One side of a transfer cart needs a removable sheet over its travel drive, twenty a year. Take the rearmost lower fixing thread as datum. M5 threads stand in columns at 0, 407, 735 and 1,209 mm forward, each at heights 0 and 222 mm. The frame's underside is 240 mm up, a post's face 20 mm behind, and the next sheet begins 1,226 mm forward. The floor lies 125 mm below. A brake release guide with a 16 mm thread, clamped by its own nut, passes through at 837 mm forward and 195 mm up. Its cable must stay connected when the sheet comes off. The hall is dry and dusty.

The sheet is a cover that fitters take off often, so it should be light and flat. In 2 mm DC01 it weighs about 5 kg, and laser cutting makes the outline and every hole in one go.

It is 1,242 mm long and 270 high. It meets the frame's underside, and leaves 2 mm at the post and 2 mm at the next sheet. Its lower edge hangs 30 mm below the bottom threads, still 95 mm above the floor. Eight 5.5 mm holes take the M5 screws.

The release guide sits in a slot 16.5 mm wide that is open at the top edge. A closed hole would trap the guide and its cable. With the guide's nut slackened and the screws out, the sheet drops away from it and the cable stays connected.

The model, in build123d:

```python
"""Far skirt. x runs forward and y up; the rearmost lower thread, the datum, is at x -940, y 140. The outer face is at z 0, and the thickness runs inward."""

from build123d import *

LENGTH = 2000
FRAME_Z = 380
WEB_HOLE_AT = (-103, 335)
RELEASE_SLOT = 16.5
SKIRT_Z = 110
SHEET_T = 2
SKIRT_START, SEAM_X, SEAM_GAP = -958, 285, 2
SCREW_Z = (140, 362)
HANGER_HOLE = 16
CORNER_HOLE = 28
HANGER_X = (-940, -533, -205, SEAM_X - HANGER_HOLE, SEAM_X + HANGER_HOLE, 628)
WINDOW_X, WINDOW_Z = (-512, -224), 165
PANEL_X = LENGTH / 2 - SHEET_T
SKIRT_SCREWS = [(x, z) for x in (*HANGER_X, PANEL_X - CORNER_HOLE) for z in SCREW_Z if (x, z) != (HANGER_X[-1], SCREW_Z[1])]
FRONT_STOP_AT = (900, 330)  # an emergency stop in the next sheet forward; this sheet has no hole for it
CONTROL_HOLES = (22.5, 52.5, 22.5, 22.5, 22.5)
CLEAR = {3: 3.4, 4: 4.5, 5: 5.5, 6: 6.6, 8: 9, 10: 11, 12: 13.5, 16: 17.5, 20: 22}
CUT = Mode.SUBTRACT


def panel(x0, x1, y0, y1, radius=0, mode=Mode.ADD):
    with Locations(((x0 + x1) / 2, (y0 + y1) / 2)):
        if radius:
            RectangleRounded(abs(x1 - x0), abs(y1 - y0), radius, mode=mode)
        else:
            Rectangle(abs(x1 - x0), abs(y1 - y0), mode=mode)


def holes(d, places):
    with Locations(*places):
        Circle(d / 2, mode=CUT)


x0 = SKIRT_START
x1 = SEAM_X - SEAM_GAP / 2
window = False
release = True
stop = False

with BuildPart() as p:
    with BuildSketch():
        panel(x0, x1, SKIRT_Z, FRAME_Z)
        holes(CLEAR[5], [(x, z) for x, z in SKIRT_SCREWS if x0 < x < x1])
        if window:
            panel(*WINDOW_X, WINDOW_Z, FRAME_Z, mode=CUT)
        if release:
            SlotCenterPoint((WEB_HOLE_AT[0], FRAME_Z), WEB_HOLE_AT, RELEASE_SLOT, mode=CUT)
        if stop:
            holes(CONTROL_HOLES[2], [FRONT_STOP_AT])
    extrude(amount=SHEET_T)

result = p.part
```
